- The last tube of a telescopic arm in a hot cell. It slides 965 mm and turns the hand at its lower end.
- Four lower rollers, 16 mm in diameter and 12 mm wide, bear on it at 45° to its cross axes, 27.5 mm from the centre, with 0.03 mm of clearance. Four 10 mm rollers reach in to 26.5 mm on two opposite sides and only transmit torque.
- Fully in, 26 mm of tube stays below the lower rollers. Fully out, about 300 mm must remain above them.
- The wrist plugs in on a 48.7 mm circle, with M4 screws 7 and 17 mm from the end, on the same two sides as the 10 mm rollers. A cap with a 57.2 mm socket fits the top, with M5 screws 17 mm from the end, a quarter turn from those sides. The cap turns in a piston that rolls in the next tube.
- Tapes run inside.
- Load: 226 N across the tube, 1.28 m beyond the lower rollers.
- 100 a year.

The length follows from the travel: 965 + 26 + 299 = 1,290 mm.

The section does all the work, and it is constant, so I have it extruded and then drawn for accuracy. The shop only saws and drills. It is a 57 mm tube with a 49 mm bore. Four flats, each about 15 mm wide, give the cylindrical rollers a line to run on. Two grooves, 10.1 mm wide and 2.5 mm deep, take the torque rollers with 0.1 mm of play. Grooves of 10.6 mm would be too wide: the tube would turn 0.6° before these rollers touch, which would lift the flats 0.06 mm at the ends of the main rollers, and these have only 0.03 mm of clearance. They would carry the torque on their ends and mark the aluminium. At 10.1 mm the tube turns 0.1° and the flats lift only 0.01 mm there, and the 0.1 mm of play still leaves the guidance to the main rollers.

The wall is 4 mm, 3 mm under the flats and 1.5 mm under the grooves. Bending is 226 × 1.28 = 290 N m. With the grooves at the worst angle that makes about 45 MPa, far below the yield of 6061-T6. By this tube alone the loaded end sinks about 16 mm, 13 mm by the bend of the overhang and 3 mm by that of the tube between the lower rollers and the piston, which an operator watching the jaws corrects without thinking.

The model, in FreeCAD:

```python
"""Slave boom."""

import FreeCAD as App
import Part
from FreeCAD import Vector

BOOM_D = 57
BOOM_BORE = 49
GROOVE_DEPTH = 2.5
CAP_SCREW_Z = -17
SLAVE_BOOM_L = 1290
SLAVE_GROOVE_W = 10.1  # the 10 mm torque rollers must touch before the flats meet the main rollers' ends
TRACKS = (45, 135, 225, 315)
BOOM_TRACK = 27.5
EAR_SCREW_Z = (7, 17)
X, Y, Z = Vector(1, 0, 0), Vector(0, 1, 0), Vector(0, 0, 1)
CLEAR = {3: 3.4, 4: 4.5, 5: 5.5, 6: 6.6, 8: 9, 10: 11, 12: 13, 16: 17}


def flatted(d, track, length):
    """A circle with four flats for rollers."""
    square = Part.makeBox(2 * track, 2 * track, length, Vector(-track, -track, 0))
    return Part.makeCylinder(d / 2, length).common(square.rotated(Vector(0, 0, 0), Z, TRACKS[0]))


def grooves(d, width, length):
    """Two tracks for the small rollers that carry the azimuth torque."""
    bottom = d / 2 - GROOVE_DEPTH
    return [Part.makeBox(d - bottom, width, length, Vector(x, -width / 2, 0)) for x in (-d, bottom)]


def slave_boom_section(length):
    tools = [Part.makeCylinder(BOOM_BORE / 2, length)] + grooves(BOOM_D, SLAVE_GROOVE_W, length)
    return flatted(BOOM_D, BOOM_TRACK, length).cut(tools)


part = slave_boom_section(SLAVE_BOOM_L)
holes = [Part.makeCylinder(CLEAR[4] / 2, 2 * BOOM_D, Vector(-BOOM_D, 0, z), X) for z in EAR_SCREW_Z]
holes.append(Part.makeCylinder(5.1 / 2, 2 * BOOM_D, Vector(0, -BOOM_D, SLAVE_BOOM_L + CAP_SCREW_Z), Y))

result = part.cut(holes)
Part.show(result)
```
